Insulate one side of a wound stator tooth from the iron and from the coil of the next phase, on a 400 V motor. There are two sides to a tooth and twelve teeth, so 480,000 pieces a year.

Measured from the motor's axis, the tooth's flank runs from the shoe at 41 mm to the yoke at 53.5 mm, and is 25 mm long along the axis. The coil side on it is 3.9 mm deep at the shoe and 5.4 mm at the yoke. The middle of the slot, which you may not cross, lies 5.0 mm off the flank at the shoe and 8.3 mm at the yoke. The coil is wound after your part is in place. Its end turns cross the tooth from 3 mm beyond each end of the iron.

The frame reaches about 85 °C at rated load, and the winding is hotter. Varnish follows.

One sheet has to line three walls and then close over a coil that isn't there yet. So it is a flat blank, cut on a steel-rule die and creased hot, with two flaps that stay open for winding.

The PET is 0.25 mm thick. The flaps are 8.5 mm long and overlap by 4.6 mm once folded, so the coil is shut in, and where the overlaps of two neighbours face each other four layers part the phases. Folds have a 0.25 mm inside radius.

The back runs 3 mm past the iron at each end for creepage and stops there, because the end turns pass. Legs and flaps run on to 6 mm and keep the end turns of two phases apart. The varnish holds it all.

PET is cheap and folds well, but is good for only about 130 °C. The winding's temperature has to be measured before this is settled.

The part in CadQuery (millimetres):

```python
"""Slot liner. Its back lies on the side of the tooth, at z = 0, and its legs line shoe and yoke. Its flaps are folded over the wound coil, and shut it in."""

import math
import cadquery as cq

STATOR_D = 122
SHEET, SHEETS = 0.5, 50
STACK = SHEET * SHEETS
SLOT_IN = 41
SLOT_OUT = 53.5
COIL_BUILD = (3.9, 5.4)
LINER_T, LINER_R, LINER_PLAY, FLAP = 0.25, 0.25, 0.05, 8.5  # the flaps overlap by 4.6 on the coil's side
LINER_LAP, FLAP_LAP = 3, 6  # past each end of the stack: creepage to the iron, and barrier between the phases' end turns
COIL_IN, COIL_OUT = SLOT_IN + LINER_T + 0.15, SLOT_OUT - LINER_T - 0.15


def tan(degrees):
    return math.tan(math.radians(degrees))


def turned(point, angle):
    c, s = math.cos(math.radians(angle)), math.sin(math.radians(angle))
    return (point[0] * c - point[1] * s, point[0] * s + point[1] * c)


COIL_SLOPE = math.degrees(math.atan((COIL_BUILD[1] - COIL_BUILD[0]) / (COIL_OUT - COIL_IN)))


def liner_way():
    """The corners of the liner's middle line (x, height over the tooth's side), from the tip of its inner flap to that of its outer one."""
    inner, outer, back, cos = SLOT_IN + LINER_T / 2, SLOT_OUT - LINER_T / 2, LINER_T / 2, math.cos(math.radians(COIL_SLOPE))
    first, second = (LINER_T + COIL_BUILD[0] + (x - COIL_IN) * tan(COIL_SLOPE) + (layer * (LINER_T + LINER_PLAY) - back) / cos for x, layer in ((inner, 1), (outer, 2)))
    dx, dz = turned((FLAP, 0), COIL_SLOPE)
    return [(inner + dx, first + dz), (inner, first), (inner, back), (outer, back), (outer, second), (outer - dx, second - dz)]


def beside(way, distance):
    """The corners of a line at a distance to the left of the way."""
    normals = []
    for (x0, z0), (x1, z1) in zip(way, way[1:]):
        length = math.hypot(x1 - x0, z1 - z0)
        normals.append(((z0 - z1) / length, (x1 - x0) / length))
    points = []
    for (x, z), a, b in zip(way, normals[:1] + normals, normals + normals[-1:]):
        k = distance / (1 + a[0] * b[0] + a[1] * b[1])
        points.append((x + k * (a[0] + b[0]), z + k * (a[1] + b[1])))
    return points


inside = beside(liner_way(), LINER_T / 2)
outside = beside(liner_way(), -LINER_T / 2)

liner = cq.Workplane("XZ").polyline(outside + inside[::-1]).close().extrude(STACK / 2 + FLAP_LAP, both=True)
for corners, radius in ((outside[1:-1], LINER_R + LINER_T), (inside[1:-1], LINER_R)):
    liner = (
        liner.edges("|Y")
        .filter(lambda e: any(math.hypot(e.Center().x - x, e.Center().z - z) < 0.01 for x, z in corners))
        .fillet(radius)
    )

end_turns = (  # the end turns pass here
    cq.Workplane("XY")
    .pushPoints([(0, side * (STACK / 2 + LINER_LAP + FLAP_LAP / 2)) for side in (-1, 1)])
    .box(STATOR_D, FLAP_LAP, LINER_T + LINER_R, centered=(False, True, False))
)

result = liner.cut(end_turns)
```
